At an exoskeleton's ankle this part hangs from the shank and carries the foot, which must also be able to toe out. Take the ankle axis as datum, and the middle of the 14.2 mm that the shank's 10 mm pin leaves free for this part. The pin runs in flanged bushes, 12 mm outside, with 1 mm flanges. The shank bar starts 7.1 mm outboard of that middle and ends in a 9 mm radius about the axis. Its 6 mm stop pin, 12.8 mm above the axis, reaches 3.4 mm past the middle and must limit the swing to 40 degrees each way.

The foot's fork has its top 41 mm below the axis. From it rises a 10 mm pin, 4 mm outboard of the middle, in a flanged bush 12 mm outside and 14 mm long; a clip 14 mm across goes on last, 15 mm above the fork. Seated, 500 N come up through the fork. 120 a year, for dusty floors.

The foot's pin stands square to the ankle axis and 4 mm outboard of the hub's middle, so the part is a 12 mm thick hub that widens below into a 20 mm barrel. The barrel reaches out under the shank bar's round end. It starts 13 mm below the axis, 4 mm clear of the bar.

The foot's bush sits in a 12 mm bore from below, with 4 mm of wall at its thinnest. The clip can only go on once the pin is in, so a 26 x 7 mm window opens to the inboard side above the bush. Two 5 mm columns and a 2.5 mm wall remain beside it, some 265 mm². At 500 N that is 2 MPa, and 6061-T6 is enough.

The stop is a curved slot of 80 degrees, 10 mm deep and closed at the bottom, so the stop pin cannot work its way out.

At 120 a year it is milled from both faces, and the foot's seat is reamed from below into the window.

CAD program (FreeCAD, mm):

```python
"""Ankle link."""

from math import radians, sin, cos, sqrt
import FreeCAD as App
import Part
from FreeCAD import Vector

ANKLE_RANGE = 40
BUSH_OD = 12
BUSH_LEAD = 0.5
HUB_R = 18
HUB_T = 12
STOP_R = 12.8
ANKLE_STOP_D = 6
CORNER = 3.2
BARREL_R = 10
ANKLE_STEP_Y = -13
ANKLE_STEP_R = 6
BARREL_Z = BARREL_R - HUB_T / 2
SWIVEL_Y = -40
SWIVEL_BUSH_LENGTH = 14
SWIVEL_WINDOW = (26, 7)
ANKLE_SLOT_DEPTH = 10

DOWN = Vector(0, 0, -1)


def line(a, b):
    return Part.makeLine(a, b)


def arc(a, b, c):
    return Part.Arc(a, b, c).toShape()


def round_upright(shape, r, y_max):
    """Rounds the upright edges up to y_max."""
    edges = [e for e in shape.Edges if e.BoundBox.ZLength > 1 and e.CenterOfMass.y < y_max]
    return shape.makeFillet(r, edges)


def drill(shape, at, d, depth, way=DOWN, lead=0.0):
    shape = shape.cut(Part.makeCylinder(d / 2, depth, at, way))
    if lead:
        shape = shape.cut(Part.makeCone(d / 2 + lead, d / 2, lead, at, way))
    return shape


def seat(shape, at, d, depth, way=DOWN, lead=BUSH_LEAD):
    """A reamed through bore with a lead-in at both ends."""
    shape = drill(shape, at, d, depth, way, lead)
    return shape.cut(Part.makeCone(d / 2 + lead, d / 2, lead, at + way * depth, way * -1))


def arc_slot(r, start, sweep, width, z):
    def polar(radius, angle, along=0):
        a = radians(angle)
        return Vector(radius * cos(a) - along * sin(a), radius * sin(a) + along * cos(a), z)

    end, middle, half = start + sweep, start + sweep / 2, width / 2
    return Part.Face(Part.Wire([
        arc(polar(r + half, start), polar(r + half, middle), polar(r + half, end)),
        arc(polar(r + half, end), polar(r, end, half), polar(r - half, end)),
        arc(polar(r - half, end), polar(r - half, middle), polar(r - half, start)),
        arc(polar(r - half, start), polar(r, start, -half), polar(r + half, start)),
    ]))


def bushed_hub(shape, stop_start, stop_sweep, stop_d, stop_depth):
    """The seat of two bushes, and a curved stop slot."""
    slot = arc_slot(STOP_R, stop_start, stop_sweep, stop_d + 0.2, HUB_T / 2 - stop_depth)
    shape = shape.cut(slot.extrude(Vector(0, 0, stop_depth)))
    return seat(shape, Vector(0, 0, HUB_T / 2), BUSH_OD, HUB_T, lead=BUSH_LEAD)


SWIVEL_TOP = SWIVEL_Y + SWIVEL_BUSH_LENGTH

inner, outer, (wide, high) = -HUB_T / 2, BARREL_Z + BARREL_R, SWIVEL_WINDOW

# Plan view
a = Vector(-HUB_R, 0, inner)
b = Vector(-HUB_R, SWIVEL_Y, inner)
c = Vector(HUB_R, SWIVEL_Y, inner)
d = Vector(HUB_R, 0, inner)
plan = Part.Face(Part.Wire([line(a, b), line(b, c), line(c, d), arc(d, Vector(0, HUB_R, inner), a)]))
link = round_upright(plan.extrude(Vector(0, 0, outer - inner)), 1, SWIVEL_Y + 0.1)

# Side view, with the rounded step from barrel to hub
x = -2 * HUB_R
step_y, step_z = ANKLE_STEP_Y - ANKLE_STEP_R, outer - ANKLE_STEP_R
step_start = Vector(x, step_y, outer)
step_middle = Vector(x, step_y + ANKLE_STEP_R / sqrt(2), step_z + ANKLE_STEP_R / sqrt(2))
step_end = Vector(x, ANKLE_STEP_Y, step_z)
rest = Part.makePolygon([
    step_end,
    Vector(x, ANKLE_STEP_Y, -inner),
    Vector(x, 2 * HUB_R, -inner),
    Vector(x, 2 * HUB_R, inner),
    Vector(x, SWIVEL_Y, inner),
    Vector(x, SWIVEL_Y, outer),
    step_start,
])
side = Part.Face(Part.Wire([arc(step_start, step_middle, step_end)] + rest.Edges))
link = link.common(side.extrude(Vector(4 * HUB_R, 0, 0))).removeSplitter()

link = bushed_hub(link, 90 - ANKLE_RANGE, 2 * ANKLE_RANGE, ANKLE_STOP_D, ANKLE_SLOT_DEPTH)

window = Part.makeBox(wide, high, outer - 2.5 - inner, Vector(-wide / 2, SWIVEL_TOP, inner))
link = link.cut(round_upright(window, CORNER, SWIVEL_TOP + high + 0.1))
link = drill(link, Vector(0, SWIVEL_Y, BARREL_Z), BUSH_OD, SWIVEL_BUSH_LENGTH, Vector(0, 1, 0), BUSH_LEAD)

result = link.removeSplitter()
Part.show(result)
```
